We need ten a year of the pin that holds a 1.3 kg display aircraft on its nylon stand. The aircraft is dropped straight down onto it and lifted straight off without tools, but must not come off when somebody leans on a wing tip (1.5 N·m). The weight itself rests on the stand, not on the pin.

Heights are along the upright axis, from a datum just under the aircraft's belly. The stand has a reamed hole of 12.0 mm that starts at −7.5, in a downward-facing recess of 18.4 mm, and ends at about +0.3. The recess is about 1.6 mm deep at the axis and open below. The aircraft has a brass sleeve with its mouth at +1: 12.2 mm there, narrowing by 1:10 over 21.5 mm. It is handled often, indoors.

Frequent handling and a sliding fit call for bare metal that stays clean: stainless 303, which also turns well. Taper, shank and flange are cut in one chucking, so they share an axis.

The taper copies the sleeve's 1:10 and runs from 12 mm at the mouth to 10 mm, 20 mm higher. That leaves 0.2 mm of play, so a tipped aircraft jams after 0.2 / 20 = 0.6 degrees. The slope of 2.9 degrees a side is less than the friction angle of steel on brass, so it holds; a straight lift frees it at once.

The shank is 12.1 mm, a press of 0.1 in the nylon, and 7.5 mm long. At 1.5 N·m the nylon sees about 6 × 1,500 / (12 × 7.5²) = 13 MPa. Rocking also pulls upward, so a flange of 18 × 1.5 mm bears under the stand. The taper runs straight into the shank and leads it into its hole.

The part in build123d (millimetres):

```python
"""Stand pin. Pressed up through the cradle as far as its flange. The taper leads it in, and runs out into the shank, whose top is z = 0."""

from build123d import *

PIN_PRESS = 0.1
LEAD = 0.3  # lead-in chamfers
PIN_D, PIN_TAPER, PIN_L, PIN_ROOT = 12, 1 / 10, 20, 1  # the slender taper locks in its sleeve when the aircraft is tipped, and is free on a straight lift
PIN_FLANGE_D, PIN_FLANGE_T, PIN_SHANK_L = 18, 1.5, 7.5  # the flange is let into the cradle's underside, so that a rocked aircraft can't draw the pin out

tip, shank, under = (PIN_D - PIN_TAPER * PIN_L) / 2, (PIN_D + PIN_PRESS) / 2, PIN_SHANK_L + PIN_FLANGE_T
with BuildPart() as taper:
    with BuildSketch(Plane.XZ):
        Polygon((0, -under), (PIN_FLANGE_D / 2, -under), (PIN_FLANGE_D / 2, -PIN_SHANK_L), (shank, -PIN_SHANK_L), (shank, 0),
                (tip, PIN_ROOT + PIN_L), (0, PIN_ROOT + PIN_L), align=None)
    revolve(axis=Axis.Z)
    ends = taper.faces().sort_by(Axis.Z)
    chamfer(ends[0].edges() + ends[-1].edges(), LEAD)

result = taper.part
```
